Needed: the planet wheel of the output stage in a small robot's arm joint. Three of them share the load.
- Runs on a fixed, hardened 4 mm pin, 9 mm from the joint's axis. The pin stands 3.8 mm out of the face on one side, including a chamfer of about 0.6 mm at its free end.
- Meshes inward with a 12-tooth sun, profile shift +0.3, and outward with a fixed 60-tooth internal ring, profile shift -0.3. Both have module 0.5, a 20 degree pressure angle and teeth thinned by 0.025 mm.
- Backlash of each mesh near 0.05 mm, because the joint's free play must stay below 1 degree.
- 4.6 mm of length between the faces on either side.
- Joint torque 10 N m at peak, in both directions; about 190 rpm on the pin.
- Grease for life. The wheels are slipped into the ring by hand.
- 4,800 a year.

Centre distance and ring settle the teeth: 24 of module 0.5, with a shift of -0.3 to match both neighbours. I thin them by 0.025 mm as well, which gives the 0.05 mm of backlash.

Each pin carries 10 / (3 × 0.009) = 370 N, half from the sun and half from the ring. A 4 mm face puts about 265 MPa at the tooth root, and as the two meshes push on opposite flanks, it reverses every turn. That calls for a hard skin on a tough core, so the gear is hobbed from 16MnCr5 and carburised. The face leaves 0.3 mm free at each end.

The bore is ground after hardening to 4.03 mm, which is 0.03 mm of play on the pin. Less the end gap, the bore's lead-in and the pin's chamfer, 3.8 - 0.3 - 0.3 - 0.6 = 2.6 mm of the pin bears. Pressure there is 370 / (4 × 2.6) = 36 MPa, low enough for steel on greased steel, and no bush has to fit. Teeth and bore have 0.3 mm lead-ins at both ends, so the gear can go in either way round.

CAD program (CadQuery, mm):

```python
"""Arm second planet gear."""

import math
import cadquery as cq

LEAD_IN = 0.3
PIN_PLAY = 0.03

m = 0.5
thin = 0.025
pin = 4
width = 4
planet = 24
planet_shift = -0.3
dedendum = 1.25
addendum = 1.0


def flank(m, z, shift, thin, root, tip):
    """Three points of an involute flank from its foot to its tip, as (radius, angle from the tooth's middle)."""
    pressure = math.radians(20)
    base = m * z / 2 * math.cos(pressure)

    def roll(r):
        t = math.acos(min(base / r, 1))
        return math.tan(t) - t

    half = (math.pi / 2 + 2 * shift * math.tan(pressure) - thin / m) / z + roll(m * z / 2)
    foot = max(base, root)
    return [(r, half - roll(r)) for r in (foot, foot + 0.4 * (tip - foot), tip)]


def teeth(z, shift):
    """The outline of a spur gear with a tooth on +x."""
    root, tip = m * (z / 2 + shift - dedendum), m * (z / 2 + shift + addendum)
    side = flank(m, z, shift, thin, root, tip)
    outline = cq.Workplane("XY")
    for k in range(z):
        def at(r, t):
            a = t + k * math.tau / z
            return (r * math.cos(a), r * math.sin(a))

        rise = [at(r, -t) for r, t in side]
        fall = [at(r, t) for r, t in side[::-1]]
        heel, toe = at(root, -side[0][1]), at(root, side[0][1])
        outline = outline.lineTo(*heel) if k else outline.moveTo(*heel)
        outline = (
            outline.lineTo(*rise[0])
            .threePointArc(rise[1], rise[2])
            .threePointArc(at(tip, 0), fall[0])
            .threePointArc(fall[1], fall[2])
            .lineTo(*toe)
        )
    return outline.close()


def sleeve(bore, od, height, edge, mouth):
    """A ring whose outer edges are broken by edge, and those of its bore by mouth."""
    ri, ro = bore / 2, od / 2
    return (
        cq.Workplane("XZ")
        .polyline([
            (ro - edge, 0), (ro, edge), (ro, height - edge), (ro - edge, height),
            (ri + mouth, height), (ri, height - mouth), (ri, mouth), (ri + mouth, 0),
        ])
        .close()
        .revolve(360, (0, 0, 0), (0, 1, 0))
    )


def tip_diameter(z, shift):
    return m * (z + 2 + 2 * shift)


def wheel(z, shift, bore, width):
    """A spur gear with a lead-in on both ends of its teeth and of its bore."""
    blank = sleeve(bore, tip_diameter(z, shift) + 1, width, LEAD_IN + 0.5, LEAD_IN)
    return teeth(z, shift).extrude(width).intersect(blank)


result = wheel(planet, planet_shift, pin + PIN_PLAY, width)
```
